Carbon tubes, 22 mm outside and 18 inside, form the forearms of a fast picking robot. Each tube end must be joined to an aluminium end piece.

Requirements:
- The end piece has an M12 thread, 21 mm deep, in a flat face. The tube's end stands at that face, on the thread's axis.
- Push and pull of up to 800 N on one tube, reversing at every cycle, 70 cycles a minute over two shifts.
- The fitting is tightened into the end piece before the tube goes on, so the tool must reach it from the tube's side.
- The tube must not be drilled or threaded.
- Low mass, since it all swings with the arm.
- Dry hall, 5 to 35 °C.
- 960 a year.

The tube can't be drilled, so I bond it over a plug. The fitting is a plain turned piece in 6061, with an M12 stud 18 mm long and a plug 40 mm long.

The plug is 17.8 mm in diameter, which leaves 0.1 mm all round for epoxy. Two grooves, 3 mm wide and 0.4 deep, hold extra adhesive. The bond is lightly loaded: 800 / (π × 17.8 × 40) = 0.36 MPa. The stud's thread relief, 9.4 mm across, sees 800 / 69 = 12 MPa. The shoulder seats on the end piece's face, so the stud isn't left to locate the tube alone.

An 8 mm hexagon socket in the free end takes the key before the tube goes on. Behind it an 8 mm bore runs to 30 mm depth and saves weight where the plug needs no core.

The model, in CadQuery:

```python
"""Tube fitting."""

import cadquery as cq

THREAD = 12
RELIEF = (9.4, 3.5)  # thread relief: diameter, width
PIN_KEY = 8
TUBE_ID = 18
GLUE_GAP = 0.1
FITTING_STUD = 18
FITTING_L = 40
FITTING_BORE_L = 30
GLUE_GROOVES, GLUE_GROOVE_W, GLUE_GROOVE_DEPTH = (12, 26), 3, 0.4
HEX_CORNERS = 2 / 3**0.5  # across corners / across flats


def half_section(points):
    """The section of a turned piece, from its (diameter, z) corners."""
    return cq.Workplane("XZ").polyline([(d / 2, z) for d, z in points]).close()


def stud(d, shoulder, tip):
    """An outside thread, from its relief at the shoulder to its chamfered tip."""
    sign = 1 if tip > shoulder else -1
    root, width = RELIEF
    edge = round((d - root) / 2, 1)
    return [(root, shoulder), (root, shoulder + sign * width), (d, shoulder + sign * width), (d, tip - sign * edge), (d - 2 * edge, tip)]


def on_axis(points):
    return [(0, points[0][1]), *points, (0, points[-1][1])]


def fitting_profile():
    d = TUBE_ID - 2 * GLUE_GAP
    low = d - 2 * GLUE_GROOVE_DEPTH
    grooves = [p for z in GLUE_GROOVES[::-1] for p in ((d, z + GLUE_GROOVE_W), (low, z + GLUE_GROOVE_W), (low, z), (d, z))]
    return [(d - 2, FITTING_L), (d, FITTING_L - 1), *grooves, (d, 0), *stud(THREAD, 0, -FITTING_STUD)]


result = (
    half_section(on_axis(fitting_profile()))
    .revolve(360, (0, 0), (0, 1))
    .faces(">Z")
    .workplane(origin=(0, 0, FITTING_L))
    .hole(PIN_KEY, FITTING_BORE_L)
    .faces(">Z")
    .workplane(origin=(0, 0, FITTING_L))
    .polygon(6, PIN_KEY * HEX_CORNERS)
    .cutBlind(-PIN_KEY)
)
```
